We need the left upright of a folding trolley, 2,000 a year. It links two hinges 410 mm apart. Widths run outward from the trolley's middle.

**Lower hinge:** it fills 150 to 178 mm between hubs of 42 mm radius, on a 16 mm shaft. A twelve-tooth ring, 12 mm wide, teeth from 22 to 25 mm radius, straddles each face. Both slide 7 mm inward to unlock; the outer pushes the inner with three 4.4 mm legs at 15 mm radius. The upright folds 90° and stops against ribs in the outer hub.

**Upper hinge:** it fills 86.5 to 115 mm, outside a hub of 37 mm radius, with one such ring. The 16 mm shaft, flatted 6 mm from its axis, is keyed here. A 27 mm wide lever outside turns 60°; three 5.2 mm cam legs at 15 mm radius pass inward. Two 4 mm pins at 31.2 mm radius stop the handle.

Moments: 53 N m below, 39 above. A cover closes the outer side.

Two toothed hinges and a curved arm in one piece point to moulding, and the 53 N m points to glass-filled nylon, PA6-GF30.

The lower hub has a toothed socket in each face, with a 3 mm web between them. The web lies 13 mm inside the outer face, exactly where the outer ring arrives when unlocked. Three 5.2 mm holes let its legs through. A lug stands 5 mm out of that face and stops the fold at both ends.

From there the arm sweeps 62.5 mm inward. It is 19 mm thick, measured across the trolley, and narrows from 74 to 42 mm. It is a trough, open outward under its cover, with seven cross ribs. That keeps the walls thin enough to mould evenly.

The upper hub has one socket, facing the handle, and a flatted bore that keys the shaft. Outside, a 22.6 mm journal carries the lever, and three lugs limit its turn. The stop pins press into thickened seats beside the socket.

The part in CadQuery (millimetres):

```python
"""Left upright: x runs from the lower hinge to the upper, z across the trolley from its middle. It is built with outward as +z and mirrored at the end, so in the result outward is -z."""

import math
import cadquery as cq


class Hub:
    def __init__(self, inner, outer, r):
        self.inner, self.outer, self.r = inner, outer, r


class Arm:
    def __init__(self, bow, thick, halves, end, tip, panel, screws, ribs, border):
        self.bow, self.thick, self.halves, self.end, self.tip = bow, thick, halves, end, tip
        self.panel, self.screws, self.ribs, self.border = panel, screws, ribs, border


DRAFT, FINE_DRAFT = 1.0, 0.6
WALL = 3
SIDES = (1, -1)
UPRIGHT_ANGLE = 91.5
UPRIGHT_LENGTH = 410
ST29_CLEAR, ST29_HEAD = 3.3, 6.2
SEAM = 0.2
UPRIGHT_HUB = Hub(150, 178, 42)
TOP_HUB = Hub(86.5, 115, 37)
HUB_WEB = 3.5
SHAFT_BORE = 16.3
SHAFT_FLAT = 6
HUB_BOSS_R = 11
TEETH, TOOTH_ROOT, TOOTH_TIP, SOCKET_R, TOOTH_PLAY = 12, 22, 25, 27.5, 0.3
RING_WIDTH = 12
LOCK_TRAVEL = 7
LEG_R = 15
LEG_D = 4.4
CAM_LEG_D = 5.2
SPRING_SEAT = 8
STOP_HALF, STOP_LUG, LUG_HALF, LUG_WEB, UPRIGHT_LUG = 3.5, 5, 14, (32.2, 35.2), 270
TOP_PIN_HOLE = 3.97
TOP_PIN_R = 31.2
TOP_PIN_ANGLES = (60, 240)
LEVER_RIB_R, LEVER_RIB_HALF, LEVER_RIB_ANGLES = 26.5, 3, (60, 180, 300)
LEVER_WIDTH = 27
LEVER_R = 33
LEVER_TURN = 60
TOP_LEVER_ANGLE = -36
UPRIGHT = Arm(((-80, 163.5), (0, 163.5), (90, 163.5), (180, 156), (260, 135), (320, 114), (370, 103), (410, 101), (490, 101)),
              19, (37, 21), 425, 14, (45, 370), ((85, 17), (85, -17), (200, 14), (200, -14), (314, 10)), range(105, 350, 38), 4.9)
PANEL_T = 2.5
PANEL_PROUD = 0.6
CORE_WALL, CORE_TIP = 2.2, 1.7
ARM_RECESS, ARM_FLOOR, RIDGE_HALF, ARM_RIB, PANEL_SEAT, PANEL_FOOT = 2, 5, 7, 2.4, 5, 7.8
HARNESS_WAY = 7


def polar(r, angle):
    return r * math.cos(math.radians(angle)), r * math.sin(math.radians(angle))


def lean(height, draft=DRAFT):
    """How far a drafted wall moves over its height."""
    return abs(height) * math.tan(math.radians(draft))


def together(parts):
    """Several bodies on one workplane, to add or cut at once."""
    return cq.Workplane().newObject([s for p in parts for s in p.solids().vals()])


def outline(corners, grow=0.0, z=0.0):
    """The lines and arcs through corners (x, y) or (x, y, radius), grown outward, at height z."""
    points = [cq.Vector(c[0], c[1], z) for c in corners]
    hand = math.copysign(1, sum(a.x * b.y - a.y * b.x for a, b in zip(points, points[1:] + points[:1])))
    bends = []
    for k, p in enumerate(points):
        a, b = (p - points[k - 1]).normalized(), (points[(k + 1) % len(points)] - p).normalized()
        out_a, out_b = cq.Vector(a.y, -a.x, 0) * hand, cq.Vector(b.y, -b.x, 0) * hand
        p = p + (out_a + out_b) * (grow / (1 + out_a.dot(out_b)))
        if len(corners[k]) < 3 or not corners[k][2]:
            bends.append((p,))
            continue
        r, half = max(corners[k][2] + grow * math.copysign(1, a.cross(b).z * hand), 0.2), a.getAngle(b) / 2
        bends.append((p - a * (r * math.tan(half)), p + (b - a).normalized() * (r * (1 / math.cos(half) - 1)), p + b * (r * math.tan(half))))
    edges = []
    for bend, after in zip(bends, bends[1:] + bends[:1]):
        if len(bend) == 3:
            edges.append(cq.Edge.makeThreePointArc(*bend))
        edges.append(cq.Edge.makeLine(bend[-1], after[0]))
    return edges


def flank(a, b):
    """The flat or conical face between an outline's edge and the same edge on the next level."""
    if a.geomType() == "LINE":
        return cq.Face.makeFromWires(cq.Wire.makePolygon([a.startPoint(), a.endPoint(), b.endPoint(), b.startPoint()], close=True))
    centre, start, above = a.arcCenter(), a.startPoint(), b.startPoint()
    if (centre - b.arcCenter()).cross(cq.Vector(0, 0, 1)).Length > 1e-5:
        return cq.Face.makeRuledSurface(a, b)
    axis = (start - centre).cross(a.tangentAt(0))
    half = cq.Face.makeFromWires(cq.Wire.makePolygon([centre, start, above, cq.Vector(centre.x, centre.y, above.z)], close=True))
    wedge = cq.Solid.revolve(half, math.degrees(a.Length() / a.radius()), centre, centre + axis)
    return cq.Workplane(obj=wedge).faces("%CONE or %CYLINDER").val()


def stack(corners, levels):
    """An outline carried straight from level to level (z, grow)."""
    rims = [outline(corners, grow, z) for z, grow in levels]
    sides = [flank(a, b) for low, high in zip(rims, rims[1:]) for a, b in zip(low, high)]
    ends = [cq.Face.makeFromWires(cq.Wire.assembleEdges(rim)) for rim in (rims[0], rims[-1])]
    return cq.Workplane(obj=cq.Solid.makeSolid(cq.Shell.makeShell([*sides, *ends])))


def prism(corners, z0, z1, draft=DRAFT, grow=0.0):
    """An outline at z0, drawn to z1 and narrowing by the draft."""
    return stack(corners, [(z0, grow), (z1, grow - lean(z1 - z0, draft))])


def post(at, d, z0, z1, draft=DRAFT):
    """A round boss or core pin of diameter d at z0, narrowing toward z1."""
    (low, r_low), (high, r_high) = sorted([(z0, d / 2), (z1, d / 2 - lean(z1 - z0, draft))])
    return cq.Workplane(obj=cq.Solid.makeCone(r_low, r_high, high - low, cq.Vector(at[0], at[1], low), cq.Vector(0, 0, 1)))


def pin(at, d, z0, z1):
    return cq.Workplane("XY", origin=(at[0], at[1], min(z0, z1))).circle(d / 2).extrude(abs(z1 - z0))


def box(x0, x1, y0, y1, r=0):
    return [(x0, y0, r), (x1, y0, r), (x1, y1, r), (x0, y1, r)]


def bar(a, b, width):
    """The outline of a rib from a to b."""
    across = cq.Vector(a[1] - b[1], b[0] - a[0], 0).normalized() * (width / 2)
    return [(p[0] + s * across.x, p[1] + s * across.y) for p, s in ((a, -1), (b, -1), (b, 1), (a, 1))]


def sector(r0, r1, a0, a1):
    return [polar(r0, a0), polar(r1, a0), polar(r1, a1), polar(r0, a1)]


def spun(corners):
    """A half section of corners (r, z), revolved about Z."""
    return cq.Workplane("XZ").polyline(corners).close().revolve(360, (0, 0, 0), (0, 1, 0))


def bow_line(arm, lift=0.0):
    return cq.Edge.makeSpline([cq.Vector(s, -100, x + lift) for s, x in arm.bow], parameters=[float(s) for s, _ in arm.bow])


def bow(arm, s, above=None):
    """Height of the arm's middle at s, or of a level so far above its inner face."""
    return bow_line(arm).positionAt(s, mode="parameter").z + (0 if above is None else above - arm.thick / 2)


def layer(arm, low, high):
    """All that lies between two levels above the arm's inner face."""
    a, b = bow_line(arm, low - arm.thick / 2), bow_line(arm, high - arm.thick / 2)
    rim = cq.Wire.assembleEdges([a, cq.Edge.makeLine(a.endPoint(), b.endPoint()), b, cq.Edge.makeLine(b.startPoint(), a.startPoint())])
    return cq.Workplane(obj=cq.Solid.extrudeLinear(cq.Face.makeFromWires(rim), cq.Vector(0, 200, 0)))


def half_width(arm, s):
    return arm.halves[0] + (arm.halves[1] - arm.halves[0]) * s / arm.end


def panel_outline(arm):
    (s0, s1), (h0, h1) = arm.panel, (half_width(arm, s) - arm.border for s in arm.panel)
    r0, r1 = 0.9 * h0, 0.96 * h1
    return [(s0, -h0, r0), (s1, -h1, r1), (s1, h1, r1), (s0, h0, r0)]


def arm_span(arm):
    return min(x for _, x in arm.bow) - arm.thick, max(x for _, x in arm.bow) + arm.thick


def arm_pocket(arm, grow=0.0):
    low, high = arm_span(arm)
    return prism(panel_outline(arm), high, low, FINE_DRAFT, grow + lean(high - low, FINE_DRAFT) / 2)


def core_skin(arm):
    return arm.border - CORE_WALL - 0.1


def arm_corners(arm, s, r, reach):
    """Cores between the panel's round end and a hub or boss of radius r at s, from as far as reach beside it"""
    way, end, round_r = (-1, *panel_outline(arm)[1][::2]) if s else (1, *panel_outline(arm)[0][::2])
    tip, gap = end + way * (round_r - math.sqrt(2 * CORE_TIP * (round_r + CORE_WALL))), abs(end - s) - r - CORE_WALL
    edges = [(tip, half_width(arm, tip) - core_skin(arm), 0.5), (reach, half_width(arm, reach) - core_skin(arm), 0.5 if (reach - s) * way > 0 else arm.tip - core_skin(arm) - 1.5)]
    rib = math.sqrt(max(2 * (CORE_TIP - gap) / (1 / r + 1 / max(round_r, 1)), 0))
    if rib:
        plans = [[(x, side * y, k) for x, y, k in (*edges, (reach, min(rib, 1.2), 0), (end, rib, 0), (tip, rib, 0))] for side in SIDES]
    else:
        plans = [[*edges, *((x, -y, k) for x, y, k in reversed(edges))]]
    low, high = bow(arm, end, -6), bow(arm, end, arm.thick + 2)
    return [
        prism(plan, low, high, FINE_DRAFT)
        .intersect(layer(arm, -3, arm.thick - 4.5))
        .cut(arm_pocket(arm, CORE_WALL))
        .cut(post((s, 0), 2 * r, high + 1, low - 1, FINE_DRAFT))
        for plan in plans
    ]


def hub_corners(arm, s, hub):
    edge = half_width(arm, s + (-25 if s else 25)) - core_skin(arm) - CORE_TIP
    return arm_corners(arm, s, hub.r + 0.2, s + (-1 if s else 1) * math.sqrt(hub.r ** 2 - edge ** 2))


def arm_blade(arm, *hubs):
    """The trough with its rounded edges, ribs and screw bosses, cut back to the hubs (s, hub)."""
    low, high = arm_span(arm)
    h0, h1 = half_width(arm, -10), arm.halves[1]
    rim_top, (s0, s1) = arm.thick + PANEL_PROUD - PANEL_T, arm.panel
    blade = prism([(-10, -h0, 14), (arm.end, -h1, arm.tip), (arm.end, h1, arm.tip), (-10, h0, 14)], low, high, 0)
    blade = blade.intersect(layer(arm, 0, arm.thick))
    blade = blade.faces().sort(lambda f: f.Area())[-2:].edges().fillet(arm.thick / 2 - 1)
    blade = blade.cut(together(pin((s, 0), 2 * hub.r - WALL, low, high) for s, hub in hubs))
    recess = arm_pocket(arm, -2).intersect(layer(arm, -2, ARM_RECESS))
    recess = recess.cut(prism(box(s0 - 5, s1 + 5, -RIDGE_HALF, RIDGE_HALF), low, high, 0))
    blade = blade.cut(recess)
    blade = blade.cut(arm_pocket(arm).intersect(layer(arm, ARM_FLOOR, arm.thick + 2)))
    channel = prism(box(s0 + 6, s1 - 6, WALL - RIDGE_HALF, RIDGE_HALF - WALL, 3), low, high, 0)
    blade = blade.cut(channel.intersect(layer(arm, WALL, ARM_FLOOR + 1)))
    for s in arm.ribs:  # notched for a cable harness, which only the right upright carries
        rib = prism(bar((s, 4 - half_width(arm, s)), (s, half_width(arm, s) - 4), ARM_RIB), bow(arm, s, 0), bow(arm, s, rim_top - 0.8), FINE_DRAFT)
        rib = rib.intersect(layer(arm, ARM_RECESS + 0.4, arm.thick))
        notch = prism(box(s - 5, s + 5, -HARNESS_WAY / 2, HARNESS_WAY / 2), bow(arm, s, arm.thick), bow(arm, s, rim_top - HARNESS_WAY), 3)
        blade = blade.union(rib.cut(notch))
    return (
        blade
        .union(together(post(at, 9.4, bow(arm, at[0], -2), bow(arm, at[0], PANEL_FOOT)).intersect(layer(arm, ARM_RECESS + 1, arm.thick)) for at in arm.screws))
        .cut(together(post(at, ST29_HEAD + 0.2, bow(arm, at[0], -3), bow(arm, at[0], PANEL_SEAT)) for at in arm.screws))
        .cut(together(pin(at, ST29_CLEAR, bow(arm, at[0], 0), bow(arm, at[0], PANEL_FOOT + 1)) for at in arm.screws))
    )


def teeth(turn=0.0):
    step = 360 / TEETH
    return [polar(r, turn + step * k + a) for k in range(TEETH) for r, a in ((TOOTH_ROOT, -9), (TOOTH_TIP, -5.5), (TOOTH_TIP, 5.5), (TOOTH_ROOT, 9))]


def socket_wall(turn, floor, mouth):
    """Fluted behind each of its teeth."""
    return prism([(*polar(SOCKET_R + (-1.5 if k % 2 else 1.2), turn + 180 / TEETH * k), 4) for k in range(2 * TEETH)], floor, mouth, FINE_DRAFT)


def shaft_bore(z0, z1, tight, keyed=False):
    """The shaft's bore, at its size at height tight and drafted open both ways; keyed, it has the shaft's flat."""
    r, half = SHAFT_BORE / 2, [(z0, lean(tight - z0, FINE_DRAFT)), (tight, 0), (z1, lean(z1 - tight, FINE_DRAFT))]
    bore = spun([(0, z0), *((r + g, z) for z, g in half), (0, z1)])
    return bore.intersect(stack(box(-12, SHAFT_FLAT + 0.1, -12, 12), half)) if keyed else bore


def cup_hub(hub, mid, turn):
    """A hub that is open on its inner side, with its toothed socket; turn is the arm's angle."""
    mouth, back = hub.inner + SEAM, hub.outer
    floor = back - HUB_WEB
    return (
        spun([(0, back), (hub.r - lean(mid - back), back), (hub.r, mid), (hub.r - lean(mid - mouth), mouth), (0, mouth)])
        .faces(">Z").edges().fillet(4)
        .cut(post((0, 0), 2 * (hub.r - WALL), mouth, floor))
        .union(socket_wall(-turn, floor, mouth))
        .cut(prism(teeth(-turn), mouth, floor, FINE_DRAFT, TOOTH_PLAY))
    )


def lever_lugs(face, turn):
    """The shut lever's ribs lie against one end of each, the open lever's against the other."""
    band = spun([(LEVER_RIB_R + 0.1, face - 1), (LEVER_R - WALL - 0.5, face - 1), (LEVER_R - WALL - 0.6, face + STOP_LUG), (LEVER_RIB_R + 0.2, face + STOP_LUG)])
    ends = [(turn + a + LEVER_TURN + LEVER_RIB_HALF, turn + a + 120 - LEVER_RIB_HALF) for a in LEVER_RIB_ANGLES]
    return [band.intersect(prism([(0, 0), polar(40, a0), polar(40, a1)], face - 1, face + STOP_LUG, FINE_DRAFT)) for a0, a1 in ends]


def outer_hub(hub, mid, turn, lever):
    """The outer hub of a stack: keyed to the shaft, with the lever's journal and stops and the holes for the cam plate's legs."""
    top, boss_end = hub.outer + LEVER_WIDTH, hub.outer - SPRING_SEAT
    return (
        cup_hub(hub, mid, turn)
        .union(post((0, 0), 2 * HUB_BOSS_R + 0.6, hub.outer - 1, boss_end))
        .union(post((0, 0), 2 * HUB_BOSS_R + 0.6, hub.outer - 1, top, FINE_DRAFT))
        .union(together(lever_lugs(hub.outer, lever - turn)))
        .cut(together(pin(polar(LEG_R, lever - turn + 120 * k), CAM_LEG_D + 0.6, hub.outer - 5, hub.outer + 1) for k in range(3)))
        .cut(shaft_bore(boss_end - 1, top + 1, hub.outer - 2, True).rotate((0, 0, 0), (0, 0, 1), 90 - turn))
    )


def harness_notch(arm, s, hub, way, z0, z1):
    """The harness's way from a hub to the arm's trough."""
    ends = sorted((s + way * (hub.r - WALL - 1.5), arm.panel[way < 0] + way * 3))
    return prism(box(*ends, -HARNESS_WAY / 2, HARNESS_WAY / 2, 1), z0, z1)


UPRIGHT_WEB = (UPRIGHT_HUB.outer - RING_WIDTH / 2 - LOCK_TRAVEL - WALL, UPRIGHT_HUB.outer - RING_WIDTH / 2 - LOCK_TRAVEL)


def upright_notches():
    """In the right upright they pass the harness; in this one they core out the hubs' walls and drain the trough."""
    return [harness_notch(UPRIGHT, 0, UPRIGHT_HUB, 1, UPRIGHT_HUB.inner - 1, bow(UPRIGHT, 0) + 5),
            harness_notch(UPRIGHT, UPRIGHT_LENGTH, TOP_HUB, -1, TOP_HUB.inner - 1, bow(UPRIGHT, UPRIGHT_LENGTH) + 7)]


def upright():
    arm, hub, (web0, web1) = UPRIGHT, UPRIGHT_HUB, UPRIGHT_WEB
    z0, z1, mid, lug = hub.inner + SEAM, hub.outer - SEAM, bow(arm, 0), UPRIGHT_LUG - UPRIGHT_ANGLE
    top = (UPRIGHT_LENGTH, 0, 0)
    part = spun([(0, z0), (hub.r - lean(mid - z0), z0), (hub.r, mid), (hub.r - lean(z1 - mid), z1), (0, z1)])
    for mouth, floor in ((z0, web0), (z1, web1)):
        part = (
            part
            .cut(post((0, 0), 2 * (hub.r - WALL), mouth, floor))
            .union(socket_wall(-UPRIGHT_ANGLE, floor, mouth))
            .cut(prism(teeth(-UPRIGHT_ANGLE), mouth, floor, FINE_DRAFT, TOOTH_PLAY))
        )
    flanges = [lug + s * (LUG_HALF - STOP_HALF) for s in SIDES]
    part = (
        part
        .union(together(prism(sector(SOCKET_R - 1.7, hub.r - 2, a - STOP_HALF, a + STOP_HALF), web1, z1 - 0.5, FINE_DRAFT, 0.2) for a in flanges))
        .union(together(prism(sector(SOCKET_R + 1.3, hub.r - WALL - 1, a - STOP_HALF, a + STOP_HALF), z1 - 1, z1 + STOP_LUG, FINE_DRAFT) for a in flanges))
        .union(prism(sector(*LUG_WEB, *flanges), web1, z1 + STOP_LUG, FINE_DRAFT, 0.2))
        .union(together([post((0, 0), 2 * HUB_BOSS_R + 0.6, web1 - 1, web1 + 8), post((0, 0), 2 * HUB_BOSS_R + 0.6, web0 + 1, web0 - 4)]))
        .cut(shaft_bore(z0, z1, mid))
        .cut(together(pin(polar(LEG_R, 120 * k - UPRIGHT_ANGLE), LEG_D + 0.8, web0 - 1, web1 + 1) for k in range(3)))
        .union(arm_blade(arm, (0, hub), (UPRIGHT_LENGTH, TOP_HUB)))
        .union(outer_hub(TOP_HUB, bow(arm, UPRIGHT_LENGTH), UPRIGHT_ANGLE, TOP_LEVER_ANGLE).translate(top))
        .cut(together([*hub_corners(arm, 0, hub), *hub_corners(arm, UPRIGHT_LENGTH, TOP_HUB)]))
        .cut(together(upright_notches()))
    )
    # reliefs where the arm's edges meet the web
    inside = pin((0, 0), 2 * (hub.r - WALL) - 0.5, z0, z1)
    part = part.cut(together(prism(sector(hub.r - WALL - 4, hub.r, s * 53 - 13, s * 53 + 13), web0 - 1, web1 + 1).intersect(inside) for s in SIDES))
    for a in (a - UPRIGHT_ANGLE for a in TOP_PIN_ANGLES):
        part = (
            part
            .union(prism(sector(SOCKET_R - 1.2, TOP_HUB.r - 1.6, a - 8, a + 8), TOP_HUB.outer - 2, TOP_HUB.inner + 0.7, FINE_DRAFT, 0.2).translate(top))
            .cut(pin(polar(TOP_PIN_R, a), TOP_PIN_HOLE, TOP_HUB.inner, TOP_HUB.outer - HUB_WEB).translate(top))
        )
    return part


result = upright().mirror("XY")
```
